Five air lines that keep a powered fist shut must be gathered into one outlet, so that a single hand valve can vent them all. Take the middle line as datum: five M5 check valves, 8 mm across flats, stand in a row at 17 mm pitch, and a G1/8 elbow leaves at the left end, its axis 8 mm above the mounting face. That face has two M4 threads, 8.5 and 25.5 mm to the right and 8.5 mm below the row; a neighbouring block begins 8 mm above the row and a bracket 18 mm below it. Pressure reaches 0.9 MPa with dry indoor air, and two blocks are needed a year.

One long drilling can join all five lines, so I mill a block of 6061-T6, 86 × 20 × 18 mm, and drill it in a jig. The gallery is 8.8 mm, the tapping size for G1/8, so the outlet thread is cut straight into its mouth. It stops 6 mm short of the far end and needs no plug.

The M5 ports are tapped 7 mm deep from the top and their drillings break into the gallery. The block reaches 7 mm above the row, which leaves 1 mm to the neighbour, and 13 mm below it, where the two screw holes pass beside the gallery. Each hole lies midway between two ports, so a key gets past the check valves.

The thinnest wall is 1.85 mm, between the gallery and the screw holes: 0.9 × 8.8 / (2 × 1.85) = 2.1 MPa. Pressure does not decide anything here; room for threads and screws does.

The part in build123d (millimetres):

```python
"""Fist release block."""

from typing import NamedTuple
from build123d import *

PIPE_THREAD = 9.73  # G1/8, ISO 228
PITCH = {3: 0.5, 4: 0.7, 5: 0.8, 6: 1, 8: 1.25, 10: 1.5, 12: 1.75, PIPE_THREAD: 0.907}
CLEAR = {3: 3.4, 4: 4.5, 5: 5.5, 6: 6.6, 8: 9}
DOWN, UP = (0, 0, -1), (0, 0, 1)


class Bore(NamedTuple):
    """A hole from its mouth: drilled, flat-bottomed, tapped, reamed, bored, laser-cut or only sunk; a blind tapped one is drilled on by three pitches."""

    at: tuple
    d: float
    depth: float
    how: str = "drill"
    along: tuple = DOWN
    blind: bool = False
    sink: float = 0

    @property
    def drilled(self):
        return self.depth + (3 * PITCH[self.d] if self.blind and self.how == "tap" else 0)

    @property
    def core(self):
        return round(self.d - PITCH[self.d] + 0.001, 1)


def facing(point, way, x_dir=None):
    """A frame whose z points that way."""
    return Plane(origin=point, x_dir=x_dir, z_dir=way).location


GALLERY_D = 8.8
STATION_PITCH = 17
STATIONS = [57 - STATION_PITCH * k for k in range(7)]  # the fist's five lines, then two that this block does not serve
RELEASE_Z = 8
FIST_BLOCK_AT, FIST_BLOCK_L, FIST_BLOCK_SPAN, FIST_BLOCK_H, FIST_BLOCK_FEET = (STATIONS[2], -58), 86, (-13, 7), 18, [(8.5, -8.5), (25.5, -8.5)]
FIST_PORTS = [x - FIST_BLOCK_AT[0] for x in STATIONS[:5]]
FIST_BLOCK_HOLES = [*[Bore((*at, FIST_BLOCK_H), CLEAR[4], FIST_BLOCK_H) for at in FIST_BLOCK_FEET], *[Bore((x, 0, FIST_BLOCK_H), 5, 7, "tap", blind=True) for x in FIST_PORTS]]
FIST_BLOCK_WAYS = [
    Bore((-FIST_BLOCK_L / 2, 0, RELEASE_Z), GALLERY_D, FIST_BLOCK_L - 6, along=(1, 0, 0), blind=True),
    Bore((-FIST_BLOCK_L / 2, 0, RELEASE_Z), PIPE_THREAD, 8, "tap", (1, 0, 0)),
]


def cut_holes(holes):
    cutters = []
    for hole in holes:
        top = max(hole.d, hole.sink) / 2
        section = [(0, -0.5), (top, -0.5), *[(top, 0), (hole.d / 2, top - hole.d / 2)] * bool(hole.sink), (hole.d / 2, hole.depth)]
        if hole.drilled > hole.depth:
            section += [(hole.core / 2, hole.depth), (hole.core / 2, hole.drilled)]
        cutters.append(facing(hole.at, hole.along) * Solid.revolve(polygon([*section, (0, hole.drilled)], Plane.XZ), 360, Axis.Z))
    if cutters:
        add(cutters, mode=Mode.SUBTRACT)


def polygon(points, plane=Plane.XY):
    face = Face(Wire.make_polygon([plane.from_local_coords(p) for p in points]))
    return face if face.normal_at().dot(plane.z_dir) > 0 else -face


def fist_block_outline():
    low, high = FIST_BLOCK_SPAN
    return polygon([(-FIST_BLOCK_L / 2, low), (FIST_BLOCK_L / 2, low), (FIST_BLOCK_L / 2, high), (-FIST_BLOCK_L / 2, high)])


outline = fist_block_outline()
low = 0
thickness = FIST_BLOCK_H
holes = [*FIST_BLOCK_HOLES, *FIST_BLOCK_WAYS]

with BuildPart() as piece:
    extrude(Pos(0, 0, low) * outline, thickness, UP)
    cut_holes(holes)

result = piece.part
```
